Design the spacer that carries the front and rear panels of a medical cart on its steel frame. The panels are 3 mm formed ABS, with no screws to be seen from outside.

Put the datum on the frame tube's face. The panel's inner face is flat there and lies 24.1 mm away, including a 0.1 mm bond line. The tube is 31.75 mm square. An M5x45 screw comes through it from the far side, in 5.5 mm holes, and must hold the spacer.

The worst pull is 50 N on one spacer. The worst push is a 200 N blow on the panel, which one spacer may take alone. Panels come off for service a few times in the cart's life. Indoors, dry. Each cart has ten, so 3000 a year.

ABS is the obvious choice, because the panel is ABS: one adhesive suits both faces, and both grow alike with heat.

The block is sawn from 22.2 mm rod to 24 mm and tapped. Even at 3000 a year this needs no mould, and the round shape can stand at any angle in the bonding fixture. Only its ends differ: the tapped one must face the tube.

The screw has 45 - 31.75 = 13 mm left beyond the tube. I tap M5 for 16 mm, so it never bottoms, and 13 mm of engagement is over two and a half diameters, enough for a plastic thread that is opened only a few times. The hole is blind and leaves nearly 5 mm at the panel's end, so the bond face stays whole and no screw can mark the panel.

That face has 388 mm². A 50 N pull makes 0.13 MPa in the bond, and a 200 N blow about 0.5 MPa of pressure.

CAD program (build123d, mm):

```python
"""Panel block."""

import math
from dataclasses import dataclass
from build123d import *

INCH = 25.4
WALL = 3  # formed ABS covers
DECK_Z = 835
HUMP_Z = 881
RECESS_Y = 194
SHOULDER_Z = 934
FOOT_DROP = 152


def outline(points, plane=Plane.XY):
    """A face through corners (a, b), (a, b, chamfer) or (a, b, 0, radius)."""
    spots, legs = [Vector(p[0], p[1]) for p in points], []
    for k, (p, here) in enumerate(zip(points, spots)):
        back, on = (spots[k - 1] - here).normalized(), (spots[(k + 1) % len(spots)] - here).normalized()
        half = math.radians(back.get_angle(on)) / 2
        cut = p[3] / math.tan(half) if len(p) > 3 else p[2] if len(p) > 2 else 0
        crown = [here + (back + on).normalized() * (p[3] / math.sin(half) - p[3])] if len(p) > 3 else []
        legs.append([here + back * cut, *crown, here + on * cut])
    edges = []
    for leg, after in zip(legs, legs[1:] + legs[:1]):
        if len(leg) == 3:
            edges.append(Edge.make_three_point_arc(*leg))
        edges += [Edge.make_line(a, b) for a, b in ([leg] if len(leg) == 2 else []) + [(leg[-1], after[0])] if (a - b).length > 1e-6]
    return plane * Face(Wire(edges))


def turned(points):
    """Revolves a half section of (radius, z) corners about Z."""
    revolve(outline(points, Plane.XZ), Axis.Z)


def ring(outside, inside, low, high, edge=0.0):
    """The half section of a plain ring. edge: the chamfer on its edges; 0 leaves them sharp."""
    corners = [(inside / 2, low), (outside / 2, low), (outside / 2, high), (inside / 2, high)]
    return [(r, z, edge if r else 0) for r, z in corners]


PITCH = {2: 0.4, 2.5: 0.45, 3: 0.5, 4: 0.7, 5: 0.8, 6: 1, 8: 1.25, 12: 1.75, 16: 2}


@dataclass(frozen=True)
class Holes:
    """Like holes, each drilled down the z of its place. tap: the length of thread; sink: a countersink's diameter; recess: a counterbore's diameter and depth;
    point: the height of the drill's point over its radius."""

    places: list
    d: float
    depth: float
    tap: float = 0
    sink: float = 0
    recess: tuple = ()
    through: bool = True
    ream: bool = False
    pitch: float = 0
    point: float = 0.36


def on_face(spots, z, up=1):
    return [Pos(x, y, z) * Rot(0 if up > 0 else 180, 0, 0) for x, y in spots]


def tapped(places, d, length, through=False, pitch=0):
    return Holes(places, d, length if through else length + 3 * PITCH[d], tap=length, through=through, pitch=pitch or PITCH[d])


def drill(*patterns):
    """Cuts the holes into the part that is being built. A blind hole ends in the drill's point."""
    for h in patterns:
        r = h.d / 2
        core = r - h.pitch / 2 if h.tap and not h.through else r
        mouth = [(h.sink / 2, 1), (h.sink / 2, 0), (r, r - h.sink / 2)] if h.sink else [(h.recess[0] / 2, 1), (h.recess[0] / 2, -h.recess[1]), (r, -h.recess[1])] if h.recess else [(r, 1)]
        thread = [(r, -h.tap), (core, -h.tap)] if core < r else []
        tool = Solid.revolve(outline([(0, 1), *mouth, *thread, (core, -h.depth), (0, -h.depth - (0 if h.through else h.point * core))], Plane.XZ.rotated((0, 0, 45))), 360, Axis.Z)
        add([place * tool for place in h.places], mode=Mode.SUBTRACT)


BOND = 0.1
POST_Y = 106
POST = 1.25 * INCH
PEDESTAL_T = 15.88
PEDESTAL_TOP = SHOULDER_Z - FOOT_DROP
POST_TOP = PEDESTAL_TOP - PEDESTAL_T
BLOCK = 24
HOOK_COLLAR = (16, 2)
BLOCK_D = INCH * 7 / 8
BLOCK_HOLE = tapped(on_face([(0, 0)], 0, -1), 5, 16)
STUD_BLOCK_FROM, UNDER_DECK = POST_Y + POST / 2 + HOOK_COLLAR[1], DECK_Z - WALL - BOND
BLOCKS = {"Panel block": BLOCK, "Deck block": UNDER_DECK - PEDESTAL_TOP, "Rail block": UNDER_DECK - POST_TOP, "Hump block": HUMP_Z - WALL - BOND - POST_TOP, "Stud block": RECESS_Y - WALL - BOND - STUD_BLOCK_FROM}
name = "Panel block"

with BuildPart() as block:
    turned(ring(BLOCK_D, 0, 0, BLOCKS[name]))
    drill(BLOCK_HOLE)

result = block.part
```
